- Insulates one end of a wound stator tooth from its coil; twelve teeth with two ends each make 96,000 a year.
- Datum: the stack's end face, z = 0, with x outward from the motor axis along the tooth.
- Tooth 2.8 mm wide, with 0.15 mm slot paper on each side. Its shoe is 4.4 mm wide and ends at x = 10.7, then tapers to the tooth at 11.2.
- The coil fills x = 11.35 to 15.75 and builds up 2.4 mm over its support.
- A 0.9 mm hole in the stack at x = 17.15 may be used.
- At one of a tooth's two ends, two pins, 0.5 mm square (0.68 over the corners) and 4 long, stand at radius 16.7, 7.5° to either side. They pass a 1 mm circuit board whose underside is at z = 3.5.
- Room: a 30° sector between radius 10.5 and 17.7.
- 200 V supply; up to 120 °C; buried in resin after winding.

With 96,000 pieces a year and walls under a millimetre, moulding is the plain choice. Flame-retardant PBT with 30% glass stands the heat and holds the pins.

- The wire bends over a saddle 3.1 mm wide, tooth plus paper, and 0.8 high, with edges of R0.5. The coil then ends at 3.2 mm, below the cheek and the board rest, both 3.5 mm high.
- A 0.8 mm peg enters the stack's hole. One peg alone would let the piece turn under winding tension, so two legs, 1 mm long, straddle the shoe with 0.05 mm of play.
- The outer block is 7.8 mm wide; the sector measures 8.4 mm there, so neighbours do not touch.
- The pin holes are round, 0.62 mm, so only the pins' corners bite. They end 0.8 mm above the stack: that floor insulates the pins and sets their height, 0.3 mm past the board.

The part in CadQuery (millimetres):

```python
"""End insulator."""

import math
import cadquery as cq

TEETH = 12
TOOTH_ANGLE = 360 / TEETH
YOKE_X = 15.9
TOOTH_W = 2.8
SHOE_W = 4.4
SHOE_X = (10.7, 11.2)  # where the pole shoe begins and ends its taper
PEG_X = 17.15  # behind the tooth's root, where the flux has parted
PEG_D = 0.8
PEG_L = 1
LEG_PLAY = 0.05
SLOT_PAPER = 0.15
COIL_X = (SHOE_X[1] + SLOT_PAPER, YOKE_X - SLOT_PAPER)
SADDLE_H = 0.8
SADDLE_W = TOOTH_W + 2 * SLOT_PAPER
SADDLE_R = 0.5
CHEEK_T = 0.8
CHEEK_W = 5.4
INSULATOR_H = 3.5
BLOCK_H = 2.5
BLOCK_W = 7.8
BLOCK_R = 17.6
BOARD_REST_W = 2.4
PIN_R = 16.7
PIN_ANGLE = TOOTH_ANGLE / 4
PIN_HOLE = 0.62
ON_FLOOR = (True, True, False)


def polar(radius, degrees):
    return radius * math.cos(math.radians(degrees)), radius * math.sin(math.radians(degrees))


PIN_PLACES = [polar(PIN_R, a) for a in (PIN_ANGLE, -PIN_ANGLE)]


def round_backed_block(width, height):
    corner_x = math.sqrt(BLOCK_R**2 - (width / 2) ** 2)
    return (
        cq.Workplane("XY")
        .moveTo(COIL_X[1], -width / 2)
        .lineTo(corner_x, -width / 2)
        .threePointArc((BLOCK_R, 0), (corner_x, width / 2))
        .lineTo(COIL_X[1], width / 2)
        .close()
        .extrude(height)
    )


def insulator_body():
    block = round_backed_block(BLOCK_W, BLOCK_H).union(round_backed_block(BOARD_REST_W, INSULATOR_H))
    half = SADDLE_W / 2
    saddle = (
        cq.Workplane("XY", origin=(COIL_X[0], 0, 0))
        .box(COIL_X[1] - COIL_X[0], SADDLE_W, SADDLE_H, centered=(False, True, False))
        .edges("|X and >Z")
        .fillet(SADDLE_R)
    )
    cheek = cq.Workplane("XY", origin=(COIL_X[0] - CHEEK_T / 2, 0, 0)).box(
        CHEEK_T, CHEEK_W, INSULATOR_H, centered=ON_FLOOR
    )
    # two legs straddle the pole shoe, so that the insulator can't turn on its peg
    front, back, edge, shoe = COIL_X[0] - CHEEK_T, COIL_X[0], CHEEK_W / 2, SHOE_W / 2 + LEG_PLAY
    leg = [
        (front, edge),
        (front, shoe),
        (SHOE_X[0] + LEG_PLAY, shoe),
        (SHOE_X[1] - LEG_PLAY, half + LEG_PLAY),
        (back, half + LEG_PLAY),
        (back, edge),
    ]
    body = block.union(saddle).union(cheek)
    for side in (1, -1):
        body = body.union(
            cq.Workplane("XY").polyline([(x, side * y) for x, y in leg]).close().extrude(-PEG_L)
        )
    return body


peg = cq.Workplane("XY").center(PEG_X, 0).circle(PEG_D / 2).extrude(-PEG_L)
pin_holes = (
    cq.Workplane("XY", origin=(0, 0, SADDLE_H))
    .pushPoints(PIN_PLACES)
    .circle(PIN_HOLE / 2)
    .extrude(BLOCK_H)
)

result = insulator_body().union(peg).cut(pin_holes)
```
